- Closes the service window in the front of a robot's round column. Fitters reach the motor and a grease plug through it.
- Datum: column axis and floor. Angles count from straight ahead.
- Column outside: radius 129 mm.
- Window: 31° to each side, from 68 to 310 mm high.
- Rebate round it: floor at radius 126 mm, 38.4° to each side, from 47 to 337 mm high.
- Six radial M4 threads in the rebate, at least 9 mm deep: at 35° to each side, 56, 192 and 328 mm high.
- Nothing may stand more than 1 mm proud of the column.
- No load. Oil mist, 0 to 45 °C; a 1 mm probe must not get in.
- 200 a year.

The panel has to continue the column's surface, so it is 3 mm sheet with its outside at radius 129 mm. It fills the rebate's depth exactly. Aluminium 5052 rolls to this radius without trouble and needs no tool of its own: the blank is laser-cut, rolled, countersunk, tumbled and painted.

It spans 38° to each side and 48 to 336 mm in height. That leaves 1 mm all round for paint and for the casting. The gap does not open a way in, because the panel laps the window by 7° at the sides, 20 mm below and 26 mm above.

Six countersunk M4 screws keep the heads flush. Their cones go 2.3 mm deep, so 0.7 mm of straight hole remains. Thinner sheet would leave hardly any.

The model, in OpenSCAD:

```openscad
// Access panel.

$fn = 96;

COLUMN_D = 258;
PANEL_ANGLE = 38;
PANEL_Z = [48, 336];
PANEL_T = 3;
PANEL_SCREW_ANGLE = 35;
PANEL_SCREW_Z = [56, 192, 328];
PANEL_SCREW_D = 4;
CLEARANCE = 4.5;
COUNTERSINK = 2.24;  // ISO 10642: head over thread

COLUMN_R = COLUMN_D / 2;

// A countersunk hole that goes down from its mouth at z = 0.
module countersunk(d, depth) {
    clear = 0.5;
    core = CLEARANCE / 2;
    rim = COUNTERSINK * d / 2 + 0.05;
    rotate_extrude()
        polygon([
            [0, clear], [rim, clear], [rim, 0],
            [core, core - rim], [core, -depth], [0, -depth]
        ]);
}

// The access panel's screw holes, a column on each side.
module panel_holes() {
    for (a = [-PANEL_SCREW_ANGLE, PANEL_SCREW_ANGLE], z = PANEL_SCREW_Z)
        rotate([0, 0, 180 - a])
            translate([COLUMN_R, 0, z])
                rotate([0, 90, 0])
                    countersunk(PANEL_SCREW_D, PANEL_T + 0.5);
}

// Part of a ring, on the front of the column.
module sector(inner, outer, angle, z) {
    rotate([0, 0, 180 - angle])
        rotate_extrude(angle = 2 * angle, $fn = 720)
            translate([inner, z[0]])
                square([outer - inner, z[1] - z[0]]);
}

difference() {
    sector(COLUMN_R - PANEL_T, COLUMN_R, PANEL_ANGLE, PANEL_Z);
    panel_holes();
}
```
